A pump plunger ends in a hardened 4 mm sphere. Your part pushes on that sphere with 325 N and holds three latch balls that keep it seated when the motion reverses. All distances count forward from the piston's front face.

The piston has a seat 7.44 mm in diameter and 10 mm deep. The sphere's centre must rest at 11.3 mm. Its 3.9 mm shank enters from the front and has a shoulder at 19.5 mm, which must stay clear. The 2.5 mm balls sit at 12.95 mm, at 90°, 210° and 330°, 2.8 mm from the axis when latched. They must not fall inward when the plunger is out. A sliding collar of 7.52 mm bore presses them in. Its front face is at 16 mm when latched and may creep 0.7 mm further, where a 6 mm E-clip, 0.7 mm thick, has to stop it. Quantity: 1,500 a year.

Sphere and balls touch this part on lines and points, so it is 420 stainless, turned and drilled, hardened right through and ground outside. As a separate pin 29 mm long, it spares the piston that treatment.

The outside is 7.47 mm: a 0.03 mm press in the piston and 0.05 mm of play under the collar. The push goes straight to the floor of the seat. Inside its chamfer the pin's end is 6.47 mm across, so the pressure there is 325 / 32.9 = 9.9 MPa.

A 4.1 mm socket ends in the drill's own 118° cone, and that cone is the sphere's seat. Three 2.6 mm holes take the balls. I stop the drill before it breaks fully through, so its cone leaves lips at the sides of each hole, and a ball can't drop into the socket. The clip's groove starts at 16.7 mm. The front end is at 19 mm, 0.5 mm short of the shank's shoulder, so the gap shows that the plunger is home.

The model, in FreeCAD:

```python
"""Piston nose.

X runs forward from the piston's rear face; the front face, from which the brief counts, is at ROD_END.
"""

import math

import FreeCAD as App
import Part
from FreeCAD import Vector

EDGE = 0.3  # broken edge
LEAD_IN = 0.5  # chamfer where two pieces go together
PLAY = 0.03
ROD_END = 90
NOSE_D = 7.5
NOSE_AT = 80
NOSE_END = 109
SPHERE_D = 4
SPHERE_AT = 101.3
LATCH_D, LATCH_R, LATCH_TIP_R, LATCH_ANGLES = 2.5, 2.8, 1.1, (90, 210, 330)
LATCH_AT = SPHERE_AT + math.sqrt(((SPHERE_D + LATCH_D) / 2) ** 2 - LATCH_R**2)  # where the balls touch the sphere
COLLAR_RESERVE = 0.7
COLLAR_TRAVEL = 2.5
COLLAR_L = 13.5
COLLAR_AT = ROD_END + COLLAR_TRAVEL
CLIP_AT = COLLAR_AT + COLLAR_L + COLLAR_RESERVE
CLIP_GROOVE = 6
CLIP_T = 0.7


def point_length(d, angle=118):
    """The length of a drill's point."""
    return d / 2 / math.tan(math.radians(angle / 2))


def half_section(points):
    """The face that a round piece is revolved from, from (x, radius) corners."""
    corners = [Vector(x, r, 0) for x, r in points]
    return Part.Face(Part.makePolygon(corners + corners[:1]))


SOCKET_BORE = SPHERE_D + 0.1
SEAT_TIP = SPHERE_AT - SPHERE_D / 2 / math.sin(math.radians(59))  # the sphere seats in the socket's cone
NOSE_R = (NOSE_D - PLAY) / 2
SOCKET_R = SOCKET_BORE / 2
NOSE_INSIDE = [
    (NOSE_AT, 0),
    (SEAT_TIP, 0),
    (SEAT_TIP + point_length(SOCKET_BORE), SOCKET_R),
    (NOSE_END - EDGE, SOCKET_R),
    (NOSE_END, SOCKET_R + EDGE),
]
NOSE_OUTSIDE = [
    (NOSE_AT, NOSE_R - LEAD_IN),
    (NOSE_AT + LEAD_IN, NOSE_R),
    (NOSE_END - EDGE, NOSE_R),
    (NOSE_END, NOSE_R - EDGE),
]
CLIP_SLOT = CLIP_T + 0.05
LATCH_HOLE = LATCH_D + 0.1
LATCH_HOLE_AT = LATCH_AT - (LATCH_HOLE - LATCH_D) / 2  # each ball bears on the front of its hole
LATCH_DEEP = NOSE_D / 2 - LATCH_TIP_R - point_length(LATCH_HOLE)

X_AXIS = Vector(1, 0, 0)

nose = half_section(NOSE_INSIDE + NOSE_OUTSIDE[::-1]).revolve(Vector(0, 0, 0), X_AXIS, 360)

# groove of the E-clip
clip_at = Vector(CLIP_AT, 0, 0)
groove = Part.makeCylinder(NOSE_D, CLIP_SLOT, clip_at, X_AXIS)
groove = groove.cut(Part.makeCylinder(CLIP_GROOVE / 2, CLIP_SLOT, clip_at, X_AXIS))
nose = nose.cut(groove)

# the drill's cone leaves a lip that keeps each ball in
drill = Part.makeCylinder(LATCH_HOLE / 2, LATCH_DEEP, Vector(LATCH_HOLE_AT, 0, NOSE_D / 2 - LATCH_DEEP))
drill = drill.fuse(Part.makeCone(0, LATCH_HOLE / 2, point_length(LATCH_HOLE), Vector(LATCH_HOLE_AT, 0, LATCH_TIP_R)))
for angle in LATCH_ANGLES:  # angles count from the far side (+y) over the top
    nose = nose.cut(drill.rotated(Vector(0, 0, 0), X_AXIS, angle - 90))

result = nose.removeSplitter()
Part.show(result)
```
